- Part of a 14-pole outrunner's bell: holds the magnets and closes the magnetic path behind them.
- Heights are from the arm's top face, along the motor's axis.
- Magnets: fourteen, 0.29 g each, bonded inside. Each spans 21 degrees, from 14.15 to 15.18 mm radius and from 4.8 to 11.8 mm high. Field in the air gap: up to about 1.2 T.
- Bell cap, of aluminium: its spigot, 30.44 mm across, enters from above and reaches down to 11.8 mm. Its shoulder is at 13.3 mm. The joint is pressed and bonded.
- Motor leads, 2.3 mm thick, lie on the arm underneath.
- Speed: 21,500 rpm. Every gram at this radius slows the motor's response.
- Grass, dust and damp air.
- 80,000 a year.

Flux sets the wall. Half of each magnet's flux turns into the ring on either side, through a width of 2.6 mm. With a 1.4 mm wall and a length of 9.3 mm that makes 1.2 × 2.6 × 7/(1.4 × 9.3) = 1.68 T. Mild steel starts to saturate at about that level, so a thinner ring would leak flux and a thicker one would only add inertia.

Strength suffices. Spinning puts about 14 MPa of hoop stress in the steel, magnets included. The press on the spigot adds more. On a rigid cap it would be 0.04/30.4 × 205,000 = 270 MPa, but the aluminium rim gives by roughly half of the 0.04 mm, which leaves some 135 MPa near the ring's top edge. Together that is about 150 MPa, against a yield of 235 MPa.

The bore is 30.4 mm, which gives a press of 0.04 mm on the spigot and a 0.02 mm glue line behind the magnets. A 0.3 mm chamfer at the top leads the spigot in. The ring runs from 4 to 13.3 mm, so it covers the magnets fully and clears the leads by 1.7 mm.

It is turned and bored from tube in one chucking, which keeps inside and outside concentric. The outside is painted against rust. The bare steel of the bore, between and below the magnets, gets a thin coat of lacquer once they are bonded.

CAD program (build123d, mm):

```python
"""Flux ring."""

from build123d import *

ON_FLOOR = (Align.CENTER, Align.CENTER, Align.MIN)
BELL_D, RING_BORE, RING_Z0, RING_Z1 = 33.2, 30.4, 4, 13.3  # the ring's 1.4 wall carries the magnets' flux under 1.7 T
RING_LEAD_IN = 0.3

with BuildPart() as ring:
    with Locations((0, 0, RING_Z0)):
        Cylinder(BELL_D / 2, RING_Z1 - RING_Z0, align=ON_FLOOR)
    with Locations((0, 0, RING_Z1)):
        CounterSinkHole(RING_BORE / 2, RING_BORE / 2 + RING_LEAD_IN, counter_sink_angle=90)

result = ring.part
```
